Six springs on a 68 mm circle, one every 60 degrees from 0, 5 mm in diameter and 30 N each, push this part rearward; it passes their force to a floating bearing seat, 74 mm in diameter, and clamps the 47 mm outer rings that stand 0.02 mm proud of it. The seat has M3 threads on a 64 mm circle at 90, 210 and 330 degrees.

Through the middle the shaft and its 38 mm locknut stick out 9.5 mm, turning at 18,000 rpm. Three motor leads come past at 270 degrees, 34 mm from the axis, and then lie loose in the space behind, which is 24 mm deep. We make 2,000 a year.

Two jobs meet here: pulling the seat back, and keeping loose leads away from a fast shaft end.

A flat disc, 74 mm across and 3 mm thick, covers all six springs. Its three screws pull the seat with 180 / 3 = 60 N each. The 41 mm bore leaves a land about 2 mm wide, between the chamfers, on the outer ring and touches nothing that turns.

A closed hood rises from the disc, 45 mm outside and 13 mm high with the disc. It clears the locknut by 1.5 mm at the side and the shaft by 1.5 mm at the end, and uses little more than half of the room behind. Its outer edge is rounded to 1.5 mm so it can't chafe the leads. A 10 mm notch in the disc lets them through. The leads bend sideways over its edges and would chafe on sharp ones, so these are rounded to 0.5 mm on both faces of the disc.

Disc and hood are turned in one piece from C45, drilled and nickel-plated. The single piece has no joint that could work loose beside the shaft.

The model, in OpenSCAD:

```openscad
// Spring plate.

$fn = 192;

EDGE = 0.3;
REAR_OUTER = 40;  // 7005C
SEAT_BORE = REAR_OUTER + 1;
SEAT_D = 74;
SPRING_CIRCLE = 68;
PLATE_L = 3;
HOOD_D = 45;
HOOD_L = 13;
HOOD_DEEP = 11;
HOOD_ROOT_R = 1;
HOOD_EDGE_R = 1.5;
PLATE_CIRCLE = 64;
PLATE_ANGLES = [90, 210, 330];
PLATE_SCREW_D = 3.4;
LEADS = 270;
LEAD_NOTCH_CIRCLE = SPRING_CIRCLE - 2;
LEAD_NOTCH_W = 10;
LEAD_NOTCH_EDGE_R = 0.5;  // the leads bend over these edges
eps = 0.01;

function arc(x, y, r, from, to, steps = 24) =
    [for (i = [0 : steps])
        let (a = from + (to - from) * i / steps)
        [x + r * cos(a), y + r * sin(a)]];

module half_section() {
    polygon(concat(
        // outside
        [[SEAT_D / 2 - EDGE, 0],
         [SEAT_D / 2, EDGE],
         [SEAT_D / 2, PLATE_L - EDGE],
         [SEAT_D / 2 - EDGE, PLATE_L]],
        arc(HOOD_D / 2 + HOOD_ROOT_R, PLATE_L + HOOD_ROOT_R, HOOD_ROOT_R, 270, 180),
        arc(HOOD_D / 2 - HOOD_EDGE_R, HOOD_L - HOOD_EDGE_R, HOOD_EDGE_R, 0, 90),
        // bore
        [[0, HOOD_L],
         [0, HOOD_DEEP],
         [SEAT_BORE / 2, HOOD_DEEP],
         [SEAT_BORE / 2, EDGE],
         [SEAT_BORE / 2 + EDGE, 0]]
    ));
}

module drill() {
    for (a = PLATE_ANGLES)
        rotate([0, 0, a])
            translate([PLATE_CIRCLE / 2, 0, -eps])
                cylinder(d = PLATE_SCREW_D, h = PLATE_L + 2 * eps);
}

// Half the notch's width through the disc, flared to round the edges on both faces.
module notch_half_section(width) {
    x = width / 2 + LEAD_NOTCH_EDGE_R;
    polygon(concat(
        [[0, -eps],
         [x, -eps]],
        arc(x, LEAD_NOTCH_EDGE_R, LEAD_NOTCH_EDGE_R, 270, 180),
        arc(x, PLATE_L - LEAD_NOTCH_EDGE_R, LEAD_NOTCH_EDGE_R, 180, 90),
        [[x, PLATE_L + eps],
         [0, PLATE_L + eps]]
    ));
}

// Round-ended notch that opens outward.
module notch(circle, angle, width) {
    rotate([0, 0, angle])
        translate([circle / 2, 0, 0]) {
            rotate_extrude() notch_half_section(width);
            rotate([90, 0, 90])
                linear_extrude(2 * width)
                    for (side = [0, 1])
                        mirror([side, 0, 0]) notch_half_section(width);
        }
}

difference() {
    rotate_extrude() half_section();
    notch(LEAD_NOTCH_CIRCLE, LEADS, LEAD_NOTCH_W);
    drill();
}
```
